An alternator on a mower must charge whenever the engine runs, so its belt is driven straight from the crankshaft.

- Crankshaft: 25.4 mm, pointing down, with a 6.35 mm square key that stands 2.75 mm proud.
- The pulley is clamped between the shaft's shoulder and the hub of a blade clutch, 48 mm in diameter, whose face lies 24 mm below the shoulder.
- Belt: A section, 13 × 8, its middle 12 mm below the shoulder.
- The alternator's pulley is 76 mm outside. It should turn at about 5,900 rpm when the engine runs at 3,300, and takes 6 N m.
- A bolt 125 mm from the shaft's axis limits the outside diameter to 230 mm.
- Dust and heat from the engine.
- 300 a year.

The speeds fix the diameter: 76 × 5,900 / 3,300 = 136 mm. The pulley then passes on 6 × 136 / 76 = 10.7 N m, and its rim runs at 23 m/s, which grey cast iron stands well. A sand casting saves cutting a recess out of a solid blank.

It is 24 mm wide, to fill the space between shoulder and clutch. The 38 degree groove sits in the middle, 11 mm deep, so that the 8 mm belt wedges on its flanks and never touches the floor.

A recess in the underside leaves a 12 mm web between hub and rim. Its sides slope so that the pattern leaves the sand. The hub keeps 46 mm at the lower face, to carry the clutch's clamping force. About 10 mm of metal remains under the groove.

Bore, faces and groove are turned. The 3 mm deep keyway is broached, and the pulley is powder coated with its bore, keyway, groove and both clamped faces masked. The bore has only 0.02 mm of play on the shaft, which a coat 0.06 mm thick would more than fill; under the clutch's clamping force a coat would creep and slacken the bolt, and in the groove the belt would rub it off.

The model, in build123d:

```python
"""Engine pulley. z runs up from its lower face, on the clutch, to the shaft's shoulder at 24."""

from functools import cache
from math import radians, tan
from build123d import *

LEAD_IN = 0.5
WEB_T = 12
SLIP = 0.02
PULLEY_R, PULLEY_W, PULLEY_HUB_R, PULLEY_RIM_R = 68, 24, 24, 47
CHARGE_BELT = (13, 8)
GROOVE_ANGLE = 38
GROOVE_ROOM = 3
CRANK_D = 25.4
CRANK_KEY = 6.35
CUT_AWAY = Mode.SUBTRACT


def outline(plane, corners):
    """A face through corners; a third number rounds that corner."""
    with BuildSketch(plane) as sketch:
        with BuildLine():
            Polyline([c[:2] for c in corners], close=True)
        make_face()
        for c in corners:
            if c[2:]:
                fillet(sketch.vertices().sort_by_distance(c[:2])[0], c[2])
    return sketch.sketch


def prism(plane, corners, start, end, mode=Mode.ADD):
    """An outline extruded from start to end along the plane's normal."""
    extrude(outline(plane.offset(start), corners), end - start, dir=plane.z_dir, mode=mode)


def slab(plane, u, v, start, end, r=0, mode=Mode.ADD):
    """A rectangle u by v (each from, to) with corner radius r, extruded from start to end."""
    prism(plane, [(u[i], v[j], r)[:3 if r else 2] for i, j in ((0, 0), (1, 0), (1, 1), (0, 1))], start, end, mode)


def turned(profile, mode=Mode.ADD):
    """A profile of (r, z) corners revolved about z."""
    revolve(outline(Plane.XZ, profile), Axis.Z, mode=mode)


def hub_keyway(bore, key, start, end):
    """Keyway toward +x in a bore; key is (width, depth beyond the bore)."""
    slab(Plane.XY, (0, bore / 2 + key[1]), about(key[0]), start, end, mode=CUT_AWAY)


def about(size, middle=0):
    return middle - size / 2, middle + size / 2


def vee(r, z, belt, room=GROOVE_ROOM):
    """Section of a V groove at height z in a rim of radius r, from below; with no room, that of its belt."""
    depth = belt[1] + room
    narrow = belt[0] / 2 - depth * tan(radians(GROOVE_ANGLE / 2))
    return [(r, z - belt[0] / 2), (r - depth, z - narrow), (r - depth, z + narrow), (r, z + belt[0] / 2)]


def pulley(bore, key, belt):
    r = bore / 2
    with BuildPart() as p:
        turned([(r, 0), *PULLEY_RECESS, (PULLEY_R, 0), *vee(PULLEY_R, PULLEY_W / 2, belt), (PULLEY_R, PULLEY_W), (r + LEAD_IN, PULLEY_W), (r, PULLEY_W - LEAD_IN)])
        hub_keyway(bore, key, 0, PULLEY_W)
    return p.part


PULLEY_RECESS = [(PULLEY_HUB_R - 1, 0), (PULLEY_HUB_R + 1, PULLEY_W - WEB_T, 4), (PULLEY_RIM_R - 1, PULLEY_W - WEB_T, 4), (PULLEY_RIM_R + 1, 0)]
CRANK_BORE, CRANK_KEYWAY = CRANK_D + SLIP, (CRANK_KEY, 3)
ENGINE_PULLEY = (CRANK_BORE, CRANK_KEYWAY, CHARGE_BELT)


@cache
def make_engine_pulley():
    """Drives the alternator, whether the blades turn or not."""
    return pulley(*ENGINE_PULLEY)


result = make_engine_pulley()
```
